Where a robot's air conduit and its power cable leave the cabinet, they pass a 20 mm steel top plate through one round hole of 54. Design the insert for this hole.

The conduit is corrugated, 19 across. It slides up and down as the arm moves, thousands of times a day, and leans to all sides. The cable is 9 across and hardly moves. The two must not rub on each other or on steel. Both are threaded through before their end fittings go on.

The insert has to stay in place without screws, since the conduit pulls it both ways, and it must not drop through. The place is dry, with cardboard dust. 300 a year.

Acetal slides well against a plastic conduit without grease, which would collect the dust. At 300 a year the insert is turned from rod, and the off-centre conduit bore is milled.

The body is 54.08 across, a light press fit in the 54 hole. A rim 58 across and 3 high rests on the plate.

The rim stops the insert downward, but upward the press fit alone wouldn't last. Acetal shrinks about 0.0001 per kelvin more than steel, so 15 K below room temperature the 0.08 is gone (54 x 0.0001 x 15 = 0.08), and sooner once the acetal has crept. The conduit could then pull the insert out. So the body goes on 4 below the plate, and carries a bead 54.6 across there, chamfered below, that snaps out under the steel. The bead begins 1.5 below the plate, since rolled plate can be 1 thicker than its 20, and is painted. A loosened insert can rise by about 2, but not come out.

The insert is stiff, so it is fitted straight from a freezer. 40 K colder it is 0.2 smaller (54 x 0.0001 x 40 = 0.2): the body goes in freely, and a mallet drives the bead through, squeezed by 0.4, or 0.7%.

Two separate bores keep conduit and cable apart. The conduit's is 28, which leaves 9 for leaning, and lies 8.5 off centre. Both its ends are rounded to R3, so that the corrugations don't catch. The cable's bore is 14, at 17 on the other side, with countersunk edges. Between the bores 4.5 of wall remains, narrowing to 0.5 at the rounded ends, and outside the cable's bore 3.

The model, in build123d:

```python
"""Fairlead."""

from collections import defaultdict
from dataclasses import dataclass
from build123d import *

PLATE_20 = 20
FAIRLEAD_D = 54
CONDUIT_BORE, CABLE_BORE, FAIRLEAD_RIM, FAIRLEAD_EDGE = (-8.5, 28), (17, 14), 3, 3  # the fairlead keeps the two apart: x and diameter
Z = Vector(0, 0, 1)
ON_BASE = (Align.CENTER, Align.CENTER, Align.MIN)


@dataclass(frozen=True)
class Bore:
    """A drilled hole. m: tapped so, `thread` deep. sink: countersunk to that diameter."""

    at: Vector
    along: Vector
    d: float
    depth: float
    m: float = 0
    thread: float = 0
    sink: float = 0
    reamed: bool = False
    flat: bool = False
    pitch: float = 0  # if it isn't the coarse one


def drill(holes):
    """Cuts the holes in the part that is being built."""
    kinds = defaultdict(list)
    for h in holes:
        kinds[h.d, h.depth, h.m, h.thread, h.sink].append(Plane(h.at, z_dir=h.along))
    for (d, depth, m, thread, sink), planes in kinds.items():
        with Locations(*planes):
            Cylinder(d / 2, depth, align=ON_BASE, mode=Mode.SUBTRACT)
            if m:
                Cylinder(m / 2, thread, align=ON_BASE, mode=Mode.SUBTRACT)
            if sink:
                Cone(sink / 2, d / 2, (sink - d) / 2, align=ON_BASE, mode=Mode.SUBTRACT)


def turned(profile, mode=Mode.ADD, on=Plane.XY):
    """Revolves (radius, z) points about the z axis of a plane; a third number rounds that corner."""
    with BuildSketch(Plane(on.origin, -on.x_dir, on.y_dir)) as section:
        Polygon(*[p[:2] for p in profile], align=None)
        for r, z, radius in (p for p in profile if len(p) == 3):
            fillet(section.vertices().sort_by_distance((r, z))[0], radius)
    revolve(section.sketch, Axis(on.origin, on.z_dir), mode=mode)


def ring(bore, d, z0, z1, mode=Mode.ADD, on=Plane.XY):
    turned([(bore / 2, z0), (d / 2, z0), (d / 2, z1), (bore / 2, z1)], mode, on)


FAIRLEAD_R = FAIRLEAD_D / 2 + 0.04
FAIRLEAD_END = -PLATE_20 - 4
BEAD_R, BEAD_Z = FAIRLEAD_D / 2 + 0.3, -PLATE_20 - 1.5  # it snaps out under the plate, even if that is 1 thicker
FAIRLEAD = [(0, FAIRLEAD_END), (BEAD_R - 0.9, FAIRLEAD_END), (BEAD_R, FAIRLEAD_END + 1.5), (BEAD_R, BEAD_Z), (FAIRLEAD_R, BEAD_Z), (FAIRLEAD_R, 0), (29, 0), (29, FAIRLEAD_RIM - 1), (28, FAIRLEAD_RIM), (0, FAIRLEAD_RIM)]
CABLE_HOLES = [Bore(Vector(CABLE_BORE[0], 0, z), way, CABLE_BORE[1], 14, sink=CABLE_BORE[1] + 2) for z, way in ((FAIRLEAD_RIM, -Z), (FAIRLEAD_END, Z))]  # they meet inside

with BuildPart() as fairlead:
    turned(FAIRLEAD)
    ring(0, CONDUIT_BORE[1], FAIRLEAD_END, FAIRLEAD_RIM, Mode.SUBTRACT, Plane((CONDUIT_BORE[0], 0, 0)))
    fillet(fairlead.edges().filter_by(GeomType.CIRCLE).group_by(SortBy.RADIUS)[0], FAIRLEAD_EDGE)
    drill(CABLE_HOLES)

result = fairlead.part
```
